- Job: spread the load of a track-drive gearbox into the thin side plate of a crawler mower, on the plate's inner face.
- Datum: sprocket axis; x forward, z up, in mm.
- Side plate: 4 mm steel, lower edge at z −155.
- Gearbox, mounted from inside: 52 mm neck on the axis, 126 mm motor cap at z +70, both passing through the plate. Four M8 bolts at (±58, +18) and (±35, −48).
- Outside the plate: track beam with its top at z −135, and an upright 8 mm brace at x +102.
- Inside the plate: a frame rail starts at x +78 and fills z 0 to +50. Leave 12 mm under it for welding.
- Load: 120 N m peak at 105 mm radius, so 1,140 N of track pull, 90 mm outside the plate.
- Wet grass and mud. 1,000 a year.

The pull bends the plate with 1,140 N × 0.09 m = 103 N m. An 8 mm plate has four times the section modulus of the 4 mm side plate for the same width, so I back the side plate with laser-cut S235 of that thickness and weld it on.

The outline follows what can take load. It runs down to z −149, which overlaps the beam by 14 mm, and forward to x +122, past the brace. At the rail it steps back, 2 mm short of the rail's end and 12 mm below it. The 12 mm gives room to weld both; the 2 mm gap is too narrow for a fillet, so the edges that face each other there stay unwelded.

The neck and cap holes, 52.4 and 127 mm, overlap and form one keyhole. The gearbox and its motor therefore go in as a unit. The cap hole runs out through the top edge at z +50, leaving a horn on each side. The bolt holes are 9 mm.

CAD program (CadQuery, mm):

```python
"""Doubler. Inside the side plate, under the gearbox: it takes the sprocket's overhung pull down to the beam and across to the brace.
Drawn flat, with x forward, y up and the thickness along z. The origin is the mower's, so the sprocket axis is at (-178, 295)."""

import cadquery as cq

THICK = 8
CLEAR = {4: 4.5, 5: 5.5, 6: 6.6, 8: 9, 10: 11, 16: 17.5}  # clearance holes by thread
SKIRT = 140
TUBE_H = 50
RAIL_TOP, RAIL_X = 345, (-100, 416)
SPROCKET = (-178, 295)
MOTOR_RISE = 70
MOTOR_CAP_D = 126
NECK_D = 52
GEARCASE_BOLTS = [(-58, 18), (58, 18), (-35, -48), (35, -48)]
DOUBLER_X, DOUBLER_Z = (-262, -56), (SKIRT + 6, RAIL_TOP)
WELD_LAND = 6


def moved(a, b):
    return a[0] + b[0], a[1] + b[1]


def drive_holes():
    """A keyhole for the motor's end cap and the gearbox's neck, and the holes for its bolts."""
    return (
        cq.Workplane("XY")
        .pushPoints([moved(SPROCKET, (0, MOTOR_RISE))])
        .circle((MOTOR_CAP_D + 1) / 2)
        .extrude(THICK, both=True)
        .pushPoints([SPROCKET])
        .circle((NECK_D + 0.4) / 2)
        .extrude(THICK, both=True)
        .pushPoints([moved(SPROCKET, b) for b in GEARCASE_BOLTS])
        .circle(CLEAR[8] / 2)
        .extrude(THICK, both=True)
    )


(rear, front), (low, high) = DOUBLER_X, DOUBLER_Z
step = (RAIL_X[0] - 2, RAIL_TOP - TUBE_H - 2 * WELD_LAND)

result = (
    cq.Workplane("XY")
    .polyline([(rear, low), (front, low), (front, step[1]), step, (step[0], high), (rear, high)])
    .close()
    .extrude(THICK / 2, both=True)
    .edges("|Z exc (<X or >X)")  # the two corners of the step
    .fillet(4)
    .edges("|Z and (<X or >X)")
    .fillet(10)
    .cut(drive_holes())
)
```
